The tail block of a hand-pushed pipe robot joins its flexible sleeve, two wheels and all supply lines. Datum: front face and body axis; x across, y rearward, z up, in mm.

- Sleeve plug: 31.95 wide, 8 long, in the front, with seats for two M4 screws at y 4.8, 30° either side of straight down.
- Shaft casing: 14 wide, on the axis, with a ferrule 15.9 wide seated from y 18. Its guide tube, 16 wide, reaches y 14.
- Push link: x 16.3, z 2.5, leaning out 2°; its nipple, from a shoulder at y 28.5, is 11 wide for 8, then 10 wide to 12.4, with a seat from below for a 4 mm dog, 4.5 from the shoulder. It brings air at 10 bar for an M3 fitting at x 10.5, z 2.5, inside the sleeve.
- Camera plug M8 x 1 at x −14, z 0; vent valve 8 x 10 at x −8.5, z −11.
- Wheels 58 wide on M6 screws at x ±23.5, y 11.5, z −10.9, tilted 11° outward and down.
- Loads: 400 N pull on the link, 200 N on one wheel.
- Pipe bore 90. Water; 150 a year.

Every line needs its own sealed seat, so the block is milled from solid aluminium 6061-T6. A depth of 29 mm holds the sleeve's socket in front and the ferrule's seat behind.

The sides lean by the wheels' 11°. Each axle hole is therefore drilled square to its face, and the wheel runs parallel to it. This makes the block 51.6 mm wide at the top of the sides and 42.5 mm at the bottom, which is 22.5 mm below the axis. Above, the shape blends from the round sleeve to a lower, flat back.

The link's bore steps from 11 to 10 mm by a 30° cone that leads its O-ring in. A short drilling joins it to the air fitting, so no hose is needed. A tapped M6 hole from below lets a dog screw hold the nipple against the 400 N pull.

Further screws from below lock the sleeve plug and the casing. A pocket beside the camera plug's hole leads its cable past the sleeve plug's edge.

The model, in build123d:

```python
"""Rear module. Its front face lies at y 268 here, so take 268 off for the brief's y; x and z count from the body axis in both."""

import functools
from math import asin, cos, degrees, radians, sin, tan
from typing import NamedTuple
from build123d import *

AXIS_Z = 40  # body axis over the floor
PIN_PRESS = 0.02
LEAD, RING_LEAD = 0.4, 30  # lead-in chamfers; the angle of the cones that lead O-rings in
COARSE = {2.5: 0.45, 3: 0.5, 4: 0.7, 5: 0.8, 6: 1}
FINE = 1
POINT, JIG_POINT = 140, 118  # drills on mill and lathe, and on the drill press
RING_W, RING_DEPTH = 1.4, 0.8  # groove for an O-ring of 1 mm cord
SEAL_W, SEAL_DEPTH = 2, 1.2  # and of 1.5 mm cord
BODY_END_D = 41
GUIDE_D = 16
AIR_D = 2.5
HOSE_NECK_D = 32
LOCK_AT = 4.8
LOCK_ANGLES = (-30, 30)
LOCK_D = 4
LOCK_SPOT_D = 5
REAR_SPOT_R = 24
REAR_AT, REAR_END = 268, 297
REAR_BOTTOM, REAR_SIDE, REAR_TOP_X, REAR_TOP = -22.5, 1, 19.5, 11
REAR_FLOOR = 276.5
DISC_Y = 279.5
DISC_D = 58
DISC_RIM = 3
CAMBER, AXLE_X, DISC_GAP = 11, 23.5, 0.5  # the domes face down and out, square to the pipe's wall
AXLE_Z = DISC_D / 2 * cos(radians(CAMBER)) + (DISC_GAP + DISC_RIM) * sin(radians(CAMBER)) - AXIS_Z
BARB_X = 10.5
GUIDE_END = 282
BREATHER, BREATHER_D, BREATHER_L, BREATHER_WAY = (-8.5, -11), 8, 10, 4  # the check valve that vents the sleeve
CONNECTOR_X, CONNECTOR_Z = -14, 0
CABLE_WAY_X, CABLE_WAY_D, CABLE_WAY_L = -11.7, 5, 6  # a pocket beside the connector's hole leads the cable in past the spigot's edge
CASING_D = 14
FERRULE_D = 16
CASING_SEAT = 11
CASING_WAY = CASING_D + 0.2
GUARD_X, GUARD_Z, GUARD_SPLAY = 16.3, 2.5, 2
LINK_END_D = 15
NIPPLE_D = 11
NIPPLE_STEP = 8
NIPPLE_BORE_L = 14.4
NIPPLE_NOSE_D = 10
DOG_SCREW_D = 6
DOG_AT = 4.5


class Drilling(NamedTuple):
    """A hole from its mouth along a direction. kind: drill, flat (flat bottom), ream, bore, tap or sink."""
    kind: str
    at: tuple
    along: tuple
    d: float
    depth: float
    through: bool = False
    fine: float = 0
    point: float = POINT

    @property
    def pitch(self):
        return self.fine or COARSE[self.d]


def polar(r, angle):
    return r * cos(radians(angle)), r * sin(radians(angle))


def step(point, way, distance):
    return tuple(Vector(point) + Vector(way).normalized() * distance)


def outline(*corners):
    """A closed outline of corners (u, v), or (u, v, size) with a chamfer, or a radius if the size is negative."""
    with BuildSketch() as sketch:
        Polygon(*[c[:2] for c in corners], align=None)
        for u, v, size in (c for c in corners if len(c) > 2):
            corner = sketch.vertices().sort_by_distance((u, v, 0))[0]
            chamfer(corner, size) if size > 0 else fillet(corner, -size)
    face = sketch.face()
    return face if face.normal_at().Z > 0 else -face


def section(*corners):
    """Half the section of a round piece about z, from corners (diameter, z)."""
    return Plane.XZ * outline(*[(c[0] / 2, *c[1:]) for c in corners])


def holes(drillings):
    """What the drillings take away."""
    solids = []
    for h in drillings:
        core = h.d - h.pitch if h.kind == "tap" else h.d
        tip = core / 2 / tan(radians(h.point / 2))
        if h.kind == "sink":
            rows = [(h.d, 0), (h.d - 4, 2), (0, 2)]
        elif h.through or h.kind in ("flat", "bore"):
            rows = [(h.d, 0), (h.d, h.depth), (0, h.depth)]
        elif h.kind == "ream":
            rows = [(h.d, 0), (h.d, h.depth), (h.d - 0.2, h.depth), (h.d - 0.2, h.depth + 0.6), (0, h.depth + 0.6)]
        elif h.kind == "tap":
            rows = [(h.d, 0), (h.d, h.depth), (core, h.depth), (core, h.depth + 2 * h.pitch), (0, h.depth + 2 * h.pitch + tip)]
        else:
            rows = [(h.d, 0), (h.d, h.depth), (0, h.depth + tip)]
        solids.append(Plane(h.at, z_dir=h.along) * Solid.revolve(section((0, 0), *rows), 360, Axis.Z))
    return solids


def lead_in(at, along, d):
    return Drilling("sink", at, along, d + 2 * LEAD, 0)


def ring_lead(at, along, large, small):
    """The cone that leads an O-ring from a wide bore, which ends at that point, into a narrow one."""
    length = (large - small) / 2 / tan(radians(RING_LEAD))
    return Plane(at, z_dir=along) * Solid.revolve(section((0, 0), (large, 0), (small, length), (0, length)), 360, Axis.Z)


def cross_plane(y):
    """Sketches on it are drawn in (x, z) and extrude toward -y."""
    return Plane.XZ.offset(-y)


Y = (0, 1, 0)
Z = (0, 0, 1)
NY = (0, -1, 0)


def lock_holes(y, mouth):
    """From below, for the screws that enter a hose spigot's neck; mouth is their spot faces' distance from the body axis"""
    ways = [polar(1, 90 + a) for a in LOCK_ANGLES]
    return [Drilling("tap", (-mouth * x, y, -mouth * z), (x, 0, z), LOCK_D, mouth - HOSE_NECK_D / 2 + 2, True) for x, z in ways]


def lock_spots(locks):
    """Their spot faces"""
    return [Drilling("flat", step(h.at, h.along, -LOCK_D), h.along, LOCK_SPOT_D, LOCK_D) for h in locks]


GUARD_FOOT = (GUARD_X, REAR_END - 0.5, GUARD_Z)
GUARD_WAY = (*polar(1, 90 - GUARD_SPLAY), 0)
GUARD_IN = step((0, 0, 0), GUARD_WAY, -1)
AXLES = [((s * AXLE_X, DISC_Y, AXLE_Z), (s * cos(radians(CAMBER)), 0, -sin(radians(CAMBER)))) for s in (1, -1)]
REAR_X, REAR_FOOT_X = (AXLE_X + (z - AXLE_Z) * tan(radians(CAMBER)) for z in (REAR_SIDE, REAR_BOTTOM))
CASING_SCREWS = [(0, REAR_END - 3.5), (0, REAR_END - 8.5)]  # from below
REAR_HOLES = [
    Drilling("bore", (0, REAR_AT, 0), Y, HOSE_NECK_D, REAR_FLOOR - REAR_AT),
    Drilling("flat", (0, REAR_AT, 0), Y, HOSE_NECK_D + 2 * SEAL_DEPTH, SEAL_W), lead_in((0, REAR_AT, 0), Y, HOSE_NECK_D + 2 * SEAL_DEPTH),
    Drilling("drill", (0, REAR_FLOOR, 0), Y, CASING_WAY, REAR_END - REAR_FLOOR, True),
    Drilling("flat", (0, REAR_FLOOR, 0), Y, GUIDE_D + 0.2, GUIDE_END + 0.5 - REAR_FLOOR), lead_in((0, REAR_FLOOR, 0), Y, GUIDE_D + 0.2),
    Drilling("tap", (BARB_X, REAR_FLOOR, GUARD_Z), Y, 3, 4),
    Drilling("drill", (BARB_X, REAR_FLOOR, GUARD_Z), Y, AIR_D, 7.5),  # opens into the nipple's bore, ahead of its O-ring
    Drilling("flat", (0, REAR_END, 0), NY, FERRULE_D, CASING_SEAT),
    Drilling("flat", (0, REAR_END - CASING_SEAT, 0), NY, CASING_D + 2 * RING_DEPTH - 0.1, RING_W),  # for the O-ring on the casing
    Drilling("drill", (CONNECTOR_X, REAR_END, CONNECTOR_Z), NY, 7, REAR_END - REAR_FLOOR + 0.3),
    Drilling("tap", (CONNECTOR_X, REAR_END, CONNECTOR_Z), NY, 8, 8, fine=FINE),
    Drilling("flat", (CABLE_WAY_X, REAR_FLOOR, CONNECTOR_Z), Y, CABLE_WAY_D, CABLE_WAY_L),
    Drilling("ream", (BREATHER[0], REAR_END, BREATHER[1]), NY, BREATHER_D - PIN_PRESS, BREATHER_L),
    Drilling("drill", (BREATHER[0], REAR_END - BREATHER_L, BREATHER[1]), NY, BREATHER_WAY, REAR_END - BREATHER_L - REAR_FLOOR, True),
    Drilling("flat", step(GUARD_FOOT, GUARD_WAY, 2), GUARD_IN, LINK_END_D + 0.5, 2),
    Drilling("bore", GUARD_FOOT, GUARD_IN, NIPPLE_D, NIPPLE_STEP), lead_in(GUARD_FOOT, GUARD_IN, NIPPLE_D),
    Drilling("ream", GUARD_FOOT, GUARD_IN, NIPPLE_NOSE_D, NIPPLE_BORE_L),
]
REAR_LOCKS = lock_holes(REAR_AT + LOCK_AT, REAR_SPOT_R)
DOG_POINT, NIPPLE_LEAD = (step(GUARD_FOOT, GUARD_IN, depth) for depth in (DOG_AT, NIPPLE_STEP))
REAR_JIG_HOLES = [
    *REAR_LOCKS,
    Drilling("tap", (*DOG_POINT[:2], REAR_BOTTOM), Z, DOG_SCREW_D, GUARD_Z - REAR_BOTTOM - 2, True),
    *[Drilling("tap", at, step((0, 0, 0), way, -1), 6, 8.2, point=JIG_POINT) for at, way in AXLES],
    *[Drilling("tap", (x, y, REAR_BOTTOM), Z, 4, -REAR_BOTTOM - 5, True) for x, y in CASING_SCREWS],
]


@functools.cache
def rear_skin():
    """A box for the axles, under a blend from the round collar to the square back."""
    r, foot = BODY_END_D / 2, REAR_X - LEAD
    side = degrees(asin(REAR_SIDE / r))
    front = [(polar(r, a)[0], REAR_AT, polar(r, a)[1]) for a in (side, 40, 80, 90, 100, 140, 180 - side)]
    rear = [(x, REAR_END, z) for x, z in ((foot, REAR_SIDE), (REAR_TOP_X, REAR_TOP), (-REAR_TOP_X, REAR_TOP), (-foot, REAR_SIDE))]
    collar = Wire([*[Edge.make_three_point_arc(*front[k:k + 3]) for k in (0, 2, 4)], Edge.make_line(front[-1], front[0])])
    with BuildPart() as skin:
        extrude(cross_plane(REAR_END) * outline((-REAR_FOOT_X, REAR_BOTTOM), (REAR_FOOT_X, REAR_BOTTOM), (REAR_X, REAR_SIDE), (-REAR_X, REAR_SIDE)), REAR_END - REAR_AT, dir=NY)
        add(Solid.make_loft([collar, Wire.make_polygon(rear)], ruled=True))
    return skin.part


with BuildPart() as module:
    add(rear_skin())
    add(holes(REAR_HOLES + lock_spots(REAR_LOCKS) + REAR_JIG_HOLES), mode=Mode.SUBTRACT)
    add(ring_lead(NIPPLE_LEAD, GUARD_IN, NIPPLE_D, NIPPLE_NOSE_D), mode=Mode.SUBTRACT)

result = module.part
```
